This is the face that customers bolt their grippers to, at the end of a 16 kg robot arm; 400 a year.

The tool side follows ISO 9409-1-50-4-M6: 63 h8 rim, 31.5 mm recess, four M6 on a 50 mm circle, and a 6 mm dowel hole on the same circle. That face must lie 12 mm in front of the end of the tool housing, which is our datum.

The housing is 95 mm outside with a 72 mm bore. Six M4 countersunk screws pass through it from the front at radius 39.5, the first at 30°. Two 3 mm dowels stand 2.5 mm out of it at the same radius, at 38° and 202°. A soft ring at the housing's edge, 90 to 95 mm, stands 1.2 mm proud and must be pressed flush. Electronics inside come up to 6.5 mm below the datum and must stay dry.

The wrist can apply 107 N m. Tools are changed often.

Repeated tool changes and tilt decide the material. With 107 N m, one M6 screw pulls up to 2 × 107 / (4 × 0.025) = 2.1 kN, so I choose 7075-T6, turned from bar and anodised black.

A disc 95 mm across and 5 mm thick covers the housing and presses the soft ring flush. A 71.93 mm pilot, 2 mm long, centres it in the bore. In front, the 63 mm rim rises 7 mm to the tool's face.

The M6 threads have 9 mm of full depth and must stay blind to keep water out. The middle is therefore thickened to 4 mm behind the datum, which leaves about 2 mm under the drill points and 2.5 mm to the electronics.

Six countersunk holes lie outside the rim, so the screws stay below the tool. But they open inside the soft ring, and a bare screw head doesn't keep water out: it would creep down the 4.5 mm holes and between flange and housing to the electronics. So I have each of the six heads bedded in neutral-cure silicone sealant, which doesn't corrode copper. Tool changes leave it alone; it is renewed whenever the flange comes off. Two 3.1 mm holes, unevenly spaced, let the flange go on one way only.

The model, in CadQuery:

```python
"""Tool flange. +z points to the tool; the datum, the end of the tool housing, lies at z = 103."""

import math
import cadquery as cq

SLIP = 0.07  # off a spigot's diameter
LEAD_IN, EDGE_BREAK = 0.5, 0.3
PITCH = {2.5: 0.45, 3: 0.5, 4: 0.7, 5: 0.8, 6: 1}
CLEARANCE = {2.5: 2.9, 3: 3.4, 4: 4.5, 5: 5.5, 6: 6.6}
SUNK_HEAD = 2.24  # ISO 10642, in diameters
DOWEL_OUT = 2.5
TOOL_D, TOOL_BORE = 95, 72
LIGHT_TO = 103
TOOL_SHOULDER = 108
TOOL_FACE = 115
TOOL_SCREWS, TOOL_SCREW, TOOL_SCREW_R = 6, (4, 45), 39.5
TOOL_DOWEL, TOOL_DOWEL_ANGLES = (3, 8), (38, 202)  # two at each face of the tool housing, unevenly spaced: it and the flange go on one way only
ISO_FLANGE = dict(rim=63, recess=31.5, recess_depth=6, pcd=50, thread=6, dowel=6, back=99)  # ISO 9409-1-50-4-M6


def turned(*outline):
    """A piece revolved about z, from the corners (radius, z) of its half section."""
    return cq.Workplane("XZ").polyline(outline).close().revolve(360, (0, 0, 0), (0, 1, 0)).val()


def reamed(d, depth):
    """A blind hole down from z = 0, with its mouth chamfered."""
    r = d / 2
    return turned((0, 0), (r + EDGE_BREAK, 0), (r, -EDGE_BREAK), (r, -depth), (0, -depth - 0.36 * r))


def tapped(size, thread):
    """A thread that is whole to the given depth, with the tap's run-out and the drill's chip room behind it."""
    pitch = PITCH[size]
    wide, r = size / 2, (size - pitch) / 2
    tap_depth, depth = thread + 2 * pitch, thread + 4 * pitch
    return turned((0, 0), (wide + EDGE_BREAK, 0), (wide, -EDGE_BREAK), (wide, -tap_depth),
                  (r, -tap_depth), (r, -depth), (0, -depth - 0.36 * r))


def dowel_seat():
    """A hole, up from z = 0, for a dowel that stands out of the tool housing."""
    r, depth = (TOOL_DOWEL[0] + 0.1) / 2, DOWEL_OUT + 0.5
    return turned((0, 0), (r, 0), (r, depth), (0, depth + 0.36 * r))


def placed(places, cutter):
    return places.eachpoint(lambda loc: cutter.moved(loc), True)


iso, pilot = ISO_FLANGE, (TOOL_BORE - SLIP) / 2

back = (
    cq.Workplane("XY", origin=(0, 0, iso["back"]))
    .circle(iso["rim"] / 2)
    .extrude(LIGHT_TO - 2 - iso["back"])
    .faces("<Z").edges().chamfer(LEAD_IN)
)
spigot = (
    cq.Workplane("XY", origin=(0, 0, LIGHT_TO - 2))
    .circle(pilot)
    .extrude(2)
    .faces("<Z").edges().chamfer(LEAD_IN)
)
disc = (
    cq.Workplane("XY", origin=(0, 0, LIGHT_TO))
    .circle(TOOL_D / 2)
    .extrude(TOOL_SHOULDER - LIGHT_TO)
    .faces(">Z").edges().chamfer(0.8)
    .faces("<Z").edges().chamfer(EDGE_BREAK)
)
boss = (
    cq.Workplane("XY", origin=(0, 0, TOOL_SHOULDER))
    .circle(iso["rim"] / 2 - 0.01)
    .extrude(TOOL_FACE - TOOL_SHOULDER)
    .faces(">Z").workplane()
    .circle(iso["recess"] / 2)
    .cutBlind(-iso["recess_depth"])
    .faces(">Z").edges().chamfer(LEAD_IN)
)
flange = disc.union(spigot).union(back).union(boss)

# The countersunk heads are bedded in silicone sealant: their holes open inside the soft ring.
size = TOOL_SCREW[0]
flange = (
    flange.copyWorkplane(cq.Workplane("XY", origin=(0, 0, TOOL_SHOULDER)))
    .polarArray(TOOL_SCREW_R, 180 / TOOL_SCREWS, 360, TOOL_SCREWS)
    .cskHole(CLEARANCE[size], SUNK_HEAD * size + 0.2, 90)
)

tool_face = cq.Workplane("XY", origin=(0, 0, TOOL_FACE))
threads = placed(tool_face.polarArray(iso["pcd"] / 2, 45, 360, 4), tapped(iso["thread"], 9))
dowel_hole = placed(tool_face.pushPoints([(-iso["pcd"] / 2, 0)]), reamed(iso["dowel"], 7))
tool_dowel_places = [
    (TOOL_SCREW_R * math.cos(math.radians(angle)), TOOL_SCREW_R * math.sin(math.radians(angle)))
    for angle in TOOL_DOWEL_ANGLES
]
tool_dowel_seats = placed(cq.Workplane("XY", origin=(0, 0, LIGHT_TO)).pushPoints(tool_dowel_places), dowel_seat())

result = flange.cut(threads).cut(dowel_hole).cut(tool_dowel_seats)
```
